The base frame of an assembly machine needs four level floor members, 100 a year. Each is welded between two frame members whose facing sides are 788.4 mm apart. Measure from the middle of its length.

- A sheet-steel floor lies against the underside. One M6 screw holds it from below, at the middle.
- In two of the four places a 50.8 mm square post stands on top, 60 mm from the middle. It brings down up to 2.5 kN.
- In the other two, short arms 50.8 mm high are welded to one side, 230 mm either way from the middle.

Both ends are welded all round. The hall is dry.

The post decides the section. 2.5 kN at 60 mm from the middle of a 788.4 mm span bends the member with 481 N·m. A 50.8 mm square tube with a 3.175 mm wall has about 8,460 mm³ of section modulus, so it sees 57 MPa. S235 takes that easily, and the tube matches the height of the arms.

It is sawn square to 788.4 mm, with no mitres, so one piece serves all four places.

The wall is too thin for a sound M6 thread, about three turns. A 9 mm hole in the middle of the underside therefore takes a blind rivet nut, which is set from outside.

A second hole, 7 mm, lies 197 mm from the middle. It lets hot air out while the ends are welded shut. It is also in the underside, where the floor sheet hides it.

The part in build123d (millimetres):

```python
"""Bottom cross."""

import math
from functools import cache
from build123d import *

RIGHT = (1, 0, 0)
UP = (0, 0, 1)
DRILL_POINT = math.tan(math.radians(31))  # 118 degrees
RIVET_NUTS = {5: (7, 12), 6: (9, 15), 8: (11, 17)}
CABINET_Y = 465
PANEL_DEPTH = 20
TUBE = 50.8
TUBE_WALL = 3.175
TUBE_R = 6
RING_Y = CABINET_Y - PANEL_DEPTH
CROSS_L = 2 * (RING_Y - TUBE)


def turned(profile, points=((0, 0, 0),), way=UP, mode=Mode.ADD):
    """Revolves an outline of (diameter, distance along way) at each point."""
    corners = [p for k, p in enumerate(profile) if p != profile[k - 1]]
    solid = Solid.revolve(Face(Wire.make_polygon([(d / 2, 0, z) for d, z in corners])), 360, Axis.Z)
    add([Plane(p, z_dir=way).location * solid for p in points], mode=mode)


def holes(profile, points, way):
    if points:
        turned([(0, 0), *profile, (0, profile[-1][1])], points, way, Mode.SUBTRACT)


def drilled(d, depth, points, way, blind=False):
    holes([(d, 0), (d, depth)] + [(0, depth + d / 2 * DRILL_POINT)] * blind, points, way)


def outline(corners):
    """A face through (x, y) or (x, y, radius) corners."""
    face = Face(Wire.make_polygon([c[:2] for c in corners]))
    for x, y, radius in (c for c in corners if len(c) == 3):
        face = face.fillet_2d(radius, [face.vertices().sort_by_distance((x, y, 0))[0]])
    return face


def rounded(x0, x1, y0, y1, radius):
    return outline([(x0, y0, radius), (x1, y0, radius), (x1, y1, radius), (x0, y1, radius)])


def along_x(face, x0, x1, mode=Mode.ADD):
    """Extrudes a face drawn in (y, z)."""
    extrude(Plane.YZ.offset(x0) * face, x1 - x0, dir=RIGHT, mode=mode)


def box_tube(length, w, h):
    """Hollow section along x, about its middle."""
    along_x(rounded(-w / 2, w / 2, -h / 2, h / 2, TUBE_R), -length / 2, length / 2)
    w, h = w - 2 * TUBE_WALL, h - 2 * TUBE_WALL
    along_x(rounded(-w / 2, w / 2, -h / 2, h / 2, TUBE_R - TUBE_WALL), -length / 2, length / 2, Mode.SUBTRACT)


def plain_tube(length, h, nuts=()):
    """Square-cut tube; in its underside a vent for welding, and holes for M6 rivet nuts."""
    with BuildPart() as part:
        box_tube(length, TUBE, h)
        drilled(RIVET_NUTS[6][0], TUBE_WALL, [(x, 0, -h / 2) for x in nuts], UP)
        drilled(RIVET_NUTS[5][0], TUBE_WALL, [(length / 4, 0, -h / 2)], UP)
    return part.part


@cache
def make_bottom_cross():
    return plain_tube(CROSS_L, TUBE, [0])


result = make_bottom_cross()
```
